This tube is the inner half of a spraying drone's folding arm, and all distances here run from its inner end: a clamp with a 35.08 mm bore grips the first 79 mm, and a joint fitting with a 35.15 mm bore is bonded on from 238.5 mm to a shoulder at 294.5 mm. M3 locating screws enter from one side at 39.5 mm and from both sides at 245.5 mm, a 10 mm power loom and an 8 mm hose weave through the inside, and the rotor lifts with up to 150 N at 774.5 mm. The operator replaces bent arms at its own cost, pesticide reaches the tube, and the yearly need is 1,800.

The bending moment peaks where the tube leaves its clamp: 150 N × (774.5 − 79) mm = 104 N m. A 35 mm tube with a 1.2 mm wall has a section modulus of 1,041 mm³, so the stress is 100 MPa. 6061-T6 yields at about 240 MPa.

Carbon would be lighter, but the operator pays for replacements, and aluminium tube is cheap stock that only needs sawing, drilling and anodising. The thin wall also leaves a 32.6 mm bore, in which loom and hose can lie one above the other and still weave.

The length of 294.5 mm runs from the clamp's inner end to the fitting's shoulder. The three 3.1 mm holes for the locating screws lie at the sides, on the neutral axis of the lift's bending, where they cost least strength.

The part in FreeCAD (millimetres):

```python
"""Inner tube."""

import FreeCAD as App
import Part
from FreeCAD import Vector

TUBE_D = 35
TUBE_WALL = 1.2
TUBE_PEG_HOLE = 3.1
CLAMP_AT = (80, 150)
CLAMP_POST = 9
CLAMP_L = CLAMP_AT[1] - CLAMP_AT[0] + CLAMP_POST
FOLD_R = 394
FOLD_L = 80
FOLD_BAND_L = 14
SOCKET_SEAT = 24
FOLD_PEG_X = FOLD_L - FOLD_BAND_L / 2
INNER_TUBE_AT = CLAMP_AT[0] - CLAMP_POST / 2
INNER_TUBE_L = FOLD_R - SOCKET_SEAT - INNER_TUBE_AT
X = Vector(1, 0, 0)
Y = Vector(0, 1, 0)


def peg_hole(x, side):
    start = Vector(x, side * (TUBE_D / 2 + 1), 0)
    return Part.makeCylinder(TUBE_PEG_HOLE / 2, 2 * TUBE_WALL + 1, start, Y * -side)


INNER_TUBE_HOLES = [peg_hole(CLAMP_L / 2, -1), *[peg_hole(FOLD_R - FOLD_PEG_X - INNER_TUBE_AT, side) for side in (-1, 1)]]
d = TUBE_D
wall = TUBE_WALL
length = INNER_TUBE_L
holes = INNER_TUBE_HOLES

piece = Part.makeCylinder(d / 2, length, Vector(0, 0, 0), X)
piece = piece.cut(Part.makeCylinder(d / 2 - wall, length, Vector(0, 0, 0), X))
for hole in holes:
    piece = piece.cut(hole)

result = piece
Part.show(result)
```
